This plate closes the service mouth of a baked (150 °C) high-vacuum gate valve and carries its works, 300 a year. Measured from the mouth's centre, along and across, the body's 181 × 76 mm flange has a window opening to 138 × 31 mm, M6 threads at 0, ±34 and ±68 by ±32 mm and at ±84 by 0, and 6 mm dowels at (−84, 15) and (84, −20); a 115 × 3 mm O-ring seals it to 2e-9 mbar l/s, tested with helium. A 20 mm stem passes through at (34, 0), where a 52 mm bellows base with a 39 × 2.5 mm O-ring sits outside under a housing held by four M6 screws on a 64 mm circle, two of them at (2, 0) and (66, 0), while inside a 15 mm square lever pivot at (58, 0) pulls with up to 2,000 N. Outside, two M4 screws at (−67, ±6) are to hold a switch.

The plate must seal two joints and carry the works, so I mill it from 304, to which the lever pivot can be welded.

Two housing screws, at (2, 0) and (66, 0), fall inside the main seal. Their threads must be blind, or they would leak. Eight millimetres of M6 hole over a 2 mm floor makes the plate 10 mm thick. The hole at (66, 0) overlaps the lever pivot's foot by 2.5 mm, so the pivot must be welded only along its two sides at 7.5 mm either side of the centre line; a weld across its end could burn through the floor. The other two pass through to the body's flange, and so help to clamp the bonnet.

The main groove is 2.3 mm deep, which squeezes the 3 mm cord 23% with the faces metal to metal. It runs at least 4 mm outside the window. The bellows groove is 1.9 mm deep, for 24% on its 2.5 mm cord. A 0.5 mm deep channel from the plate's edge lets test helium reach the main seal.

The 28 mm hole leaves 4 mm round the stem. The 6.1 mm dowel holes slide over their pins, and are countersunk on the outer face. Two blind M4 holes are on the outer face.

The model, in FreeCAD:

```python
"""Bonnet. Vacuum side on z = 0."""

import FreeCAD as App
import Part
from FreeCAD import Vector

PLATE_W, PLATE_H, PLATE_T, PLATE_R = 181, 76, 10, 6
SCREW_PITCH, SCREW_ROW, SCREW_END = 34, 32, 84
BONNET_SCREWS = [(n * SCREW_PITCH, s * SCREW_ROW) for n in (-2, -1, 0, 2) for s in (1, -1)] + [(-SCREW_END, 0), (SCREW_END, 0)]
DOWELS = [(-SCREW_END, 15), (SCREW_END, -20)]  # unevenly placed, so that the works go in one way only
SWITCH_HOLES, SWITCH_DEEP = [(-67, 6), (-67, -6)], 7  # M4, blind
FOOT_HOLE_DEEP = 8  # blind, as they lie inside the seal
SEAL_W = 150
SEAL_H = 47
SEAL_R = 8
SEAL_GROOVE = 4
SEAL_DEEP = 2.3
SNIFF_L, SNIFF_W, SNIFF_AT, SNIFF_DEEP = 29, 8, 6, 0.5  # leak-test groove, open to the seal's groove
STEM_Y, STEM_HOLE = SCREW_PITCH, 28
BASE_RING, BASE_CORD, BASE_GROOVE, BASE_DEEP = 39, 2.5, 3.4, 1.9
PIN = 6
SIDES = (1, -1)
FOOT_CIRCLE = 2 * SCREW_ROW
FOOT_SCREWS = [(STEM_Y + s * FOOT_CIRCLE / 2, 0) for s in SIDES]
THROUGH_SCREWS = [(STEM_Y, s * FOOT_CIRCLE / 2) for s in SIDES]  # hold the housing and the bonnet
BONNET_HOLES = BONNET_SCREWS + THROUGH_SCREWS


def rounded_box(w, h, t, r, x=0, y=0):
    """Box on z = 0, centred on (x, y), with its upright edges rounded."""
    box = Part.makeBox(w, h, t, Vector(x - w / 2, y - h / 2, 0))
    return box.makeFillet(r, [e for e in box.Edges if abs(e.CenterOfMass.z - t / 2) < 1e-6])


def seal_path(grow=0):
    return rounded_box(SEAL_W + 2 * grow, SEAL_H + 2 * grow, SEAL_DEEP, SEAL_R + grow)


def hole(x, y, radius, depth=PLATE_T):
    """Cylinder that goes down from the top of the plate."""
    return Part.makeCylinder(radius, depth, Vector(x, y, PLATE_T - depth))


bonnet = rounded_box(PLATE_W, PLATE_H, PLATE_T, PLATE_R)
bonnet = bonnet.cut(hole(STEM_Y, 0, STEM_HOLE / 2))
bonnet = bonnet.cut(seal_path(SEAL_GROOVE / 2).cut(seal_path(-SEAL_GROOVE / 2)))
bonnet = bonnet.cut(rounded_box(SNIFF_L, SNIFF_W, SNIFF_DEEP, 2, -PLATE_W / 2, SNIFF_AT))

base_outer = hole(STEM_Y, 0, (BASE_RING + BASE_CORD + BASE_GROOVE) / 2, BASE_DEEP)
base_inner = hole(STEM_Y, 0, (BASE_RING + BASE_CORD - BASE_GROOVE) / 2, BASE_DEEP)
bonnet = bonnet.cut(base_outer.cut(base_inner))

for x, y in BONNET_HOLES:
    bonnet = bonnet.cut(hole(x, y, 3.3))
for x, y in DOWELS:
    r1, r2 = PIN / 2 + 0.05, PIN / 2 + 0.6
    bonnet = bonnet.cut(hole(x, y, r1))
    bonnet = bonnet.cut(Part.makeCone(r1, r2, r2 - r1, Vector(x, y, PLATE_T - (r2 - r1))))
for x, y in FOOT_SCREWS:
    bonnet = bonnet.cut(hole(x, y, 3, FOOT_HOLE_DEEP))  # M6
for x, y in SWITCH_HOLES:
    bonnet = bonnet.cut(hole(x, y, 2, SWITCH_DEEP))

result = bonnet.removeSplitter()
Part.show(result)
```
